Body panel for the side of a serving robot: it covers drive wheel and electronics, sheds spilled drink and comes off for service. 120 a year.

Radii are about one vertical axis, heights from the floor. Corner pods border the panel 158 mm either side of its centre line at the foot, 153 at mid-height and 138 at the rim. Their feet are at 124. Two ABS blocks, bonded inside at 17.5 degrees to each side, stand on the pods at 129; their faces have a radius of 456.9. An ABS rail, bonded under the rim, has its top at 319 and its inner face on radius 388. The deck's edge is on radius 387, between 309 and 312 high, with a sponge seal against it. Inside, the tyre reaches radius 446 near the foot, and a frame plate reaches 415 between 298 and 304 high.

At the foot the blocks and the tyre ask for an inside radius of 457 mm; at the top the rim must end on 388. A straight wall would leave a flat ledge 72 mm wide for spills and cups. So the wall bows inward as it rises, on a 432 mm curve, and passes the frame plate with 4 mm to spare. Only 26 mm of rim is left at the top.

Curved in both directions, a 3 mm sheet is stiff enough without ribs. I vacuum-form it in white ABS, which needs no paint and bonds by solvent to the rail and blocks. The screws then stay out of sight.

The outer edge of the rim has a 6 mm radius. The router trims both sides to the pods' lines and the rim to radius 388, flush with the rail. Only the rail presses on the deck's seal; the rim lies 7 mm above it.

CAD program (CadQuery, mm):

```python
"""Side shell. Its outside faces -y, and z is the height from the floor; the axis of all radii stands at x = 0, y = 231."""

import math
import cadquery as cq

WALL = 3
DOME_BACK = 231  # the panel is turned about an axis this far behind the origin
DOME_R, DOME_BOW, DOME_WIDEST = 460, 432, 128
SHELL_Z, RIM_Z, RIM_R = 124, 322, 6
SHELL_HALF = (158, 153, 138)  # half width at foot, middle and rim
SEAM_R = 388  # inner edge of the side rims
RAIL_HALF = 137.5

DOME_PLANE = cq.Plane(origin=(0, DOME_BACK, 0), xDir=(0, -1, 0), normal=(-1, 0, 0))  # radius across, height up
SWEEP = 28  # half the angle over which a panel's body is turned


def dome_radius(z, inset=0):
    return DOME_R - DOME_BOW + math.sqrt((DOME_BOW - inset) ** 2 - (z - DOME_WIDEST) ** 2)


def side_body(inset, foot=SHELL_Z - 6):
    top, middle = RIM_Z - inset, (foot + RIM_Z) / 2
    # the rim's rounding is centred RIM_R inside the dome and below the top
    rim_center = RIM_Z - RIM_R
    rim_start = DOME_WIDEST + (rim_center - DOME_WIDEST) * (DOME_BOW - inset) / (DOME_BOW - RIM_R)
    return (
        cq.Workplane(DOME_PLANE)
        .moveTo(280, foot)
        .lineTo(dome_radius(foot, inset), foot)
        .threePointArc((dome_radius(middle, inset), middle), (dome_radius(rim_start, inset), rim_start))
        .tangentArcPoint((dome_radius(rim_center, RIM_R), top), relative=False)
        .lineTo(280, top)
        .close()
        .revolve(2 * SWEEP, (0, 0), (0, 1))
        .rotate((0, DOME_BACK, 0), (0, DOME_BACK, 1), -SWEEP)
    )


foot_half, middle_half, rim_half = SHELL_HALF
middle_z = (SHELL_Z + RIM_Z) / 2
shell_edge = (
    cq.Workplane("XZ")
    .moveTo(foot_half, SHELL_Z)
    .threePointArc((middle_half, middle_z), (rim_half, RIM_Z - RIM_R))
    .lineTo(rim_half, RIM_Z + 5)
    .lineTo(-rim_half, RIM_Z + 5)
    .lineTo(-rim_half, RIM_Z - RIM_R)
    .threePointArc((-middle_half, middle_z), (-foot_half, SHELL_Z))
    .close()
    .extrude(300)
)

seam_y = DOME_BACK - math.sqrt(SEAM_R**2 - RAIL_HALF**2)
behind = (
    cq.Workplane("XY", origin=(0, 0, RIM_Z - 15))
    .moveTo(-170, seam_y)
    .lineTo(-RAIL_HALF, seam_y)
    .threePointArc((0, DOME_BACK - SEAM_R), (RAIL_HALF, seam_y))
    .lineTo(170, seam_y)
    .lineTo(170, 0)
    .lineTo(-170, 0)
    .close()
    .extrude(20)
)

result = (
    side_body(0)
    .cut(side_body(WALL, SHELL_Z - 10))
    .intersect(shell_edge)
    .cut(behind)
)
```
